The nozzle holds the seat of a glue valve and carries the needle's adapter. It is taken off for cleaning. Heights are from the valve body's lower face, up positive, in mm.

- Body: M10 x 1 thread from below, 13.6 deep; round its mouth a recess 13.8 across and 1.15 deep with an O-ring 10 x 1.5.
- Stem when shut: a 90 degree cone, 3.2 across at -16.4 and 2.4 at -16.8, pressed down with up to 238 N. The shank above it is 4 across and lifts by 1.
- Luer adapter: female M6 x 0.75, 7.8 deep, with an O-ring 3 x 1 on its floor.
- Glue at up to 6 bar; little of it may stay between seat and needle.
- No wider than the 28 mm square body.
- Quantity: 300 a year.

Glue contact and frequent cleaning point to stainless, and 303 turns well. The seat's cone and the M10 thread are cut in one chucking, so the seat runs true to the body that guides the stem.

A 6 mm bore leads glue round the stem to a 90 degree cone and a 2 mm orifice, whose edge lies at -17. The stem touches the cone just above that edge. From there the orifice runs 12 mm to the tip and holds 38 mm³ of glue.

The outside is 16 mm, enough to cover the 13.8 mm seal recess. The neck below the M10 thread, 8.5 mm outside and 6 inside, carries 238 N at 8 MPa. Two flats, 14 mm apart, take a spanner; they are cut over the lowest 10 mm of the 16 mm body, and its chamfer leaves them 9 long.

Below, a 7 mm spigot with the M6 x 0.75 thread leaves 0.8 mm at the adapter's floor, which squeezes the 1 mm ring by a fifth.

The part in CadQuery (millimetres):

```python
"""Nozzle."""

import cadquery as cq

FLUID_H = 40
NOZZLE_D = 16
NOZZLE_H = 22
SEAT_Z = -57
NOZZLE_IN, NOZZLE_FLATS, FLATS_H = 12, 14, 10  # its thread in the body and its spanner flats

NOZZLE_TOP = [(4.3, NOZZLE_IN), (5, NOZZLE_IN - 0.7), (5, 2), (4.25, 2), (4.25, 0), (NOZZLE_D / 2, 0), (NOZZLE_D / 2, 2 - NOZZLE_H)]
NOZZLE_FOOT = [(NOZZLE_D / 2 - 2, -NOZZLE_H), (2.3, -NOZZLE_H), (2.3, -NOZZLE_H - 2), (3, -NOZZLE_H - 2), (3, -NOZZLE_H - 6.3), (2.3, -NOZZLE_H - 7)]
NOZZLE_BORE, ORIFICE, NOZZLE_SEAT = 6, 2, SEAT_Z + FLUID_H
SEAT_CONE = [(ORIFICE / 2, NOZZLE_SEAT), (NOZZLE_BORE / 2, NOZZLE_SEAT + (NOZZLE_BORE - ORIFICE) / 2)]

nozzle = (
    cq.Workplane("XZ")
    .polyline([*NOZZLE_TOP, *NOZZLE_FOOT, (ORIFICE / 2, NOZZLE_FOOT[-1][1]), *SEAT_CONE, (NOZZLE_BORE / 2, NOZZLE_IN)])
    .close()
    .revolve(360, (0, 0, 0), (0, 1, 0))
)
flats = (
    cq.Workplane("XY", origin=(0, 0, -NOZZLE_H))
    .pushPoints([(-0.75 * NOZZLE_FLATS, 0), (0.75 * NOZZLE_FLATS, 0)])
    .rect(NOZZLE_FLATS / 2, NOZZLE_D)
    .extrude(FLATS_H)
)

result = nozzle.cut(flats)
```
